Between the rear posts of a welded stainless cabinet frame, whose facing sides are 660 mm apart and 50 wide, runs one rail at the floor tray's level and one under the top plate, and both should be the same part. Taking the middle of the rail as datum, the top plate lies 25 above it and is held by M6 screws at 0 and ±250 along the rail, 9 toward the outside; removable rear panels lie against the outer face, 25 out, with M5 screws at mid-height at 0 and ±280. The upper rail carries up to 1 kN from the vessel and lift that hang from the plate, nobody can reach inside once the frame is welded, and 80 are needed a year.

Both faces that take plates lie 25 from the middle, so the rail is square tube of 50, in 304 like the posts it is welded between. It is sawn to 660 and drilled in a jig.

With 1 kN at mid-span and the ends taken as free, the moment is 1000 × 660 / 4 = 165 Nm. At the drilled middle the 3 mm wall leaves a section modulus of about 6900 mm³, so the stress is some 24 MPa.

Three millimetres hold only three turns of an M6 thread, and the inside is closed after welding. So each screw gets a blind rivet nut: holes of 9 for M6 and 7 for M5, countersunk so that the heads sit flush under the plate and panels.

At the middle both kinds meet. The M6 nut reaches 14 down and ends 11 above the centre line, clear of the M5 nut. On the lower rail the top seats stay empty.

The model, in FreeCAD:

```python
"""Rear rail, drawn about its middle. Its outer face, which takes the rear panels, looks to FRONT here and to the rear in the cabinet."""

import FreeCAD as App
import Part
from FreeCAD import Vector

UP, FRONT = Vector(0, 0, 1), Vector(0, -1, 0)
RIVET_NUT = {4: (6, 8.3, 11), 5: (7, 10, 12), 6: (9, 12, 14)}  # countersunk rivet nuts: hole, head, length as set
HALF = 380  # half the centre cabinet's width and depth
TUBE, TUBE_WALL, TUBE_CORNER = 50, 3, 4.5
FRAME_Y = 355
POST_Y = FRAME_Y - TUBE / 2
CROSS_RAIL = 2 * (HALF - TUBE)
CROSS_HOLES, SIDE_HOLES = (-280, 0, 280), (-250, 0, 250)
PLATE_SCREW_Y = 339


def pad(width, corner, length):
    """A square bar along x, centred on the origin, with rounded long edges."""
    bar = Part.makeBox(length, width, width, Vector(-length / 2, -width / 2, -width / 2))
    return bar.makeFillet(corner, [e for e in bar.Edges if abs(e.BoundBox.XLength - length) < 0.01])


def rivet_nut_seat(d, spot, way, wall=TUBE_WALL):
    """The cutter for a countersunk hole whose mouth at spot opens toward way."""
    hole, head, _ = RIVET_NUT[d]
    bore = Part.makeCylinder(hole / 2, wall, spot, way * -1)
    lead_in = Part.makeCone(head / 2, hole / 2, (head - hole) / 2, spot, way * -1)
    return bore.fuse(lead_in)


def frame_tube(length):
    return pad(TUBE, TUBE_CORNER, length).cut(pad(TUBE - 2 * TUBE_WALL, TUBE_CORNER - TUBE_WALL, length))


def on_tube(way, *spots):
    return [Vector(*spot) + way * (TUBE / 2) for spot in spots]


def plate_holes():
    return [rivet_nut_seat(6, spot, UP) for spot in on_tube(UP, *((x, POST_Y - PLATE_SCREW_Y, 0) for x in SIDE_HOLES))]


rail = frame_tube(CROSS_RAIL)
for seat in plate_holes():
    rail = rail.cut(seat)
for spot in on_tube(FRONT, *((x, 0, 0) for x in CROSS_HOLES)):
    rail = rail.cut(rivet_nut_seat(5, spot, FRONT))

result = rail.removeSplitter()
Part.show(result)
```
